A compound gear is wanted for the third reduction of a small servo. It turns freely on a fixed 1.5 mm steel pin, at up to 175 rpm, and carries 0.13 N·m when the servo stalls. It is greased, inside a sealed case.

Heights from the servo's underside:
- Thrust faces: another gear's top at 26.55 mm, the roof at 34.8 mm.
- Driver, 9.0 mm to one side: 10 teeth, module 0.4, 20°, shift +0.3, from 31.0 to 34.65 mm.
- Driven gear, 11.0 mm to the other side: 32 teeth, module 0.5, 20°, shift +0.18, from 26.5 to 31.0 mm. Above it, on the same axis, rises a 7.1 mm hub. The driven gear can lift 0.15 mm.

Reduction from the driver is 3.5:1. We need 200,000 a year.

At stall the lower teeth push with 0.13 N·m / 2.75 mm = 47 N and the upper ones take about 22 N. Nominal root stress is estimated at 44 and 47 MPa, still to be tested. That is why I use glass-filled nylon, moulded with both rows in one mould half.

The driver's 10 teeth and 3.5:1 give a 35-tooth wheel. It is 14.6 mm across, which leaves 0.17 mm to the 7.1 mm hub. It sits at the top, from 31.6 to 34.7 mm, clear of the driven gear even when that lifts. Below it, 11 teeth of module 0.5 run down to 26.65 mm and cover the driven gear over 4.35 mm. Positive shift thickens these few teeth at the root.

The gear stands 0.1 mm clear of each thrust face, and its bore is 1.53 mm. A recess 1.3 mm deep in the upper face leaves a 1.8 mm web and evens out the plastic's thickness.

CAD program (build123d, mm):

```python
"""Third gear, standing on its lower face at z = 0, which is 26.65 mm above the servo's underside."""

from collections import namedtuple
from math import acos, cos, degrees, radians, sin, tan
from build123d import *

INSIDE_R = 0.4
Stage = namedtuple("Stage", "module pinion wheel pinion_shift wheel_shift backlash")
STAGE_3 = Stage(0.4, 10, 35, 0.3, -0.3, 0.06)
STAGE_4 = Stage(0.5, 11, 32, 0.36, 0.18, 0.05)
PRESSURE_ANGLE = 20
ROOT_FILLET = 0.4  # in modules, where flank and root meet
END_PLAY = 0.1
GEAR_BORE = 1.53
SOCKET_Z = 34.8
GEAR_3_Z, GEAR_3_FACE = 26.65, 3.1
GEAR_3_H = SOCKET_Z - END_PLAY - GEAR_3_Z
GEAR_3_RIM_BORE, GEAR_3_HUB_D, GEAR_3_RECESS = 10.2, 4, 1.3
UP = Align.CENTER, Align.CENTER, Align.MIN


def level(z, x=0):
    """A sketch plane at height z, centred on the shaft at x."""
    return Plane(origin=(x, 0, z))


def polar(radius, angle):
    return radius * cos(radians(angle)), radius * sin(radians(angle))


def involute_outline(module, teeth, shift, backlash, turn=0.0):
    """Spur teeth whose round roots are filleted into the flanks, the first on +x and turned by so many pitches."""
    pitch_r = module * teeth / 2
    base_r = pitch_r * cos(radians(PRESSURE_ANGLE))
    tip_r, root_r = pitch_r + module * (1 + shift), pitch_r - module * (1.25 - shift)
    foot_r = root_r + module / 4
    start_r = max(base_r, foot_r)
    thickness = module * (radians(90) + 2 * shift * tan(radians(PRESSURE_ANGLE)) - backlash)

    def roll(radius):
        angle = acos(base_r / radius)
        return tan(angle) - angle

    flank = [(r, degrees(thickness / (2 * pitch_r) + roll(pitch_r) - roll(r))) for r in (start_r, (start_r + tip_r) / 2, tip_r)]
    foot, tip, pitch = flank[0][1], flank[-1][1], 360 / teeth
    with BuildLine(mode=Mode.PRIVATE) as tooth:
        for side in (-1, 1):
            ThreePointArc(*(polar(r, side * half) for r, half in flank))
            if foot_r < start_r:
                Line(polar(foot_r, side * foot), polar(start_r, side * foot))
        Line(polar(tip_r, -tip), polar(tip_r, tip))
        ThreePointArc(polar(foot_r, foot), polar(root_r, pitch / 2), polar(foot_r, pitch - foot))
    with BuildSketch() as outline:
        make_face([edge.rotate(Axis.Z, pitch * (k + turn)) for k in range(teeth) for edge in tooth.edges()])
        fillet(outline.vertices().sort_by_distance((0, 0))[:2 * teeth], ROOT_FILLET * module)
    return outline.sketch


def pinion_outline(stage, turn=0.0):
    return involute_outline(stage.module, stage.pinion, stage.pinion_shift, stage.backlash, turn)


def wheel_outline(stage, turn=0.0):
    return involute_outline(stage.module, stage.wheel, stage.wheel_shift, stage.backlash, turn)


def web_recess(hub_d, rim_d, z, depth):
    """The hollow between a wheel's hub and rim, from its face at z."""
    with BuildPart() as recess:
        with BuildSketch(level(z)):
            Circle(rim_d / 2)
            Circle(hub_d / 2, mode=Mode.SUBTRACT)
        extrude(amount=depth)
        fillet(recess.edges().group_by(Axis.Z)[-1 if depth > 0 else 0], INSIDE_R)
    return recess.part


with BuildPart() as gear:
    extrude(pinion_outline(STAGE_4, turn=0.5), GEAR_3_H)
    extrude(level(GEAR_3_H - GEAR_3_FACE) * wheel_outline(STAGE_3), GEAR_3_FACE)
    add(web_recess(GEAR_3_HUB_D, GEAR_3_RIM_BORE, GEAR_3_H, -GEAR_3_RECESS), mode=Mode.SUBTRACT)
    Cylinder(GEAR_BORE / 2, GEAR_3_H, align=UP, mode=Mode.SUBTRACT)

result = gear.part
```
